The front end of a kicking solenoid needs a plate that closes its magnetic circuit and carries the whole solenoid on an aluminium bulkhead 4.76 mm thick. All sizes are about the solenoid's axis. A 25 mm steel plunger is drawn toward this plate; its 12 mm push rod runs in a plastic bush of 16.06 mm outside diameter that is pressed into the plate. A steel shell, 57.15 mm outside and 51.15 mm inside, stands on the rear face. Four M4 tie bolts on a 64 mm circle, at 0 and 90 degrees, pull the shell against the plate, and four M6 screws come through the bulkhead on the same circle at 45 degrees. The pull peaks at 570 N, and end-of-stroke blows press the shell on the plate with about 6 kN. Fifty a year, for dry indoor use.

The plate must pass the plunger's flux out to the shell, so it is mild steel. The plunger's section is 491 mm². At the plunger's edge, a plate 6.35 mm thick offers π × 25 × 6.35 = 499 mm², so that thickness matches it.

It is laser-cut to an 82 mm disc. The 16 mm bush seat is then reamed, because it centres the rod, and the eight threads are tapped right through. At 6.35 mm, the M6 screws get six turns. Each carries about 143 N of the peak pull, while the stop blows go straight through the plate into the bulkhead.

Eight scallops of 16 mm lie in the rim between the threads. They reach in to a radius of 34 mm, outside the shell at 28.6 mm, so they take away steel that carries no flux. Zinc plating keeps rust off.

The part in CadQuery (millimetres):

```python
"""Pole plate."""

import cadquery as cq

STEEL = 6.35
POLE_D = 82
POLE_BORE = 16
POLE_PCD = 64

plate = cq.Workplane("XY").circle(POLE_D / 2).circle(POLE_BORE / 2).extrude(STEEL)

for d, start in ((4, 0), (6, 45)):
    plate = plate.faces(">Z").workplane(origin=(0, 0, 0)).polarArray(POLE_PCD / 2, start, 360, 4).hole(d)

plate = plate.faces(">Z").workplane(origin=(0, 0, 0)).polarArray((POLE_D + 2) / 2, 22.5, 360, 8).hole(16)

result = plate
```
